A robot's tower turns through 340° and must not go further, or its wiring winds up. One part, turning with the tower, has to work both the home sensor and the end stop.

Angles are from the arm's direction at home, radii from the pivot, mm.
- It is clamped between a 56 mm flange and a pulley, on a 25 mm spindle, by four M4 screws on a 42 circle at 45°.
- Fixed stop: at radius 68, angle 135°; an 8 mm steel core in a 12 mm rubber sleeve.
- Fixed optical sensor at the same angle: its 3 mm slot is open inward from radius 57, its body is 6.5 wide and ends at radius 61.
- The signal must change at home and tell on which side of home the arm is.
- The motor pushes up to 27 N against the stop. The sensor must never be struck.
- 400 a year.

The sensor's slot is 3 mm, so 1.5 mm sheet runs through it with 0.75 mm on each side. Stainless needs no coating that could flake into the optics. The piece is laser-cut and tumbled.

A 45° vane of radius 54, from 135° to 180°, covers the slot from home to the near stop. Dark means one side, light the other, so the controller always seeks home the right way.

At 180° a lug reaches out to radius 72. Its width follows from the swing: 2 x 68 x sin 10° - 12 = 11.6 mm, so it meets the sleeve 10° before the stop's centre from either side.

If the sleeve were squeezed flat, a lug of that full width would touch the sensor. It therefore narrows to 7.5 mm at radius 58.5. The stop's 27 N acts 9.5 mm further out, and 27 x 9.5 / (1.5 x 7.5² / 6) = 18 MPa at this neck.

The model, in build123d:

```python
"""Swing flag. Its vane darkens the sensor from home to the near stop, so the controller always knows which way home lies. Its lug meets the stop from either side."""

from math import radians, sin, sqrt
from build123d import *

SHEET = 1.5
BIG_BEARING = (25, 32, 47, 12)
FLANGE_PCD = 42
FLAG_R = 47
VANE_R = 54
STOP_D = 12
STOP_R = 68
SENSOR_R = 54.5
DEAD_AT = -45
DEAD = 10
LUG_W = 2 * STOP_R * sin(radians(DEAD)) - STOP_D
NECK_W, NECK_R, NECK_AT = 7.5, 4, SENSOR_R + 4  # the lug's neck stays clear of the sensor, however far the stop's sleeve gives
CLEAR = {2: 2.4, 2.5: 2.9, 3: 3.4, 4: 4.5}
X = Vector(1, 0, 0)


def square(pitch, x=0, y=0):
    return [(x + i * pitch / 2, y + j * pitch / 2) for i in (-1, 1) for j in (-1, 1)]


def either_side(size):
    return (-size / 2, size / 2)


FLANGE_XY = square(FLANGE_PCD / sqrt(2))

with BuildPart() as flag:
    with BuildSketch() as outline:
        Circle(VANE_R)
        Polygon((0, 0), (-2 * VANE_R, 0), -2 * VANE_R * X.rotate(Axis.Z, DEAD_AT), align=None, mode=Mode.INTERSECT)
        Circle(FLAG_R)
        RectangleRounded(STOP_R + 4, LUG_W, 2, align=(Align.MAX, Align.CENTER))
        fillet(outline.vertices().filter_by(lambda v: abs(abs(v.Y) - LUG_W / 2) < 0.01 and v.X > -VANE_R), 2)
        with Locations(*[(-NECK_AT, y) for y in either_side(NECK_W + 2 * NECK_R)]):
            Circle(NECK_R, mode=Mode.SUBTRACT)
        Circle(BIG_BEARING[0] / 2 + 0.15, mode=Mode.SUBTRACT)
        with Locations(*FLANGE_XY):
            Circle(CLEAR[4] / 2, mode=Mode.SUBTRACT)
    extrude(amount=SHEET)

result = flag.part
```
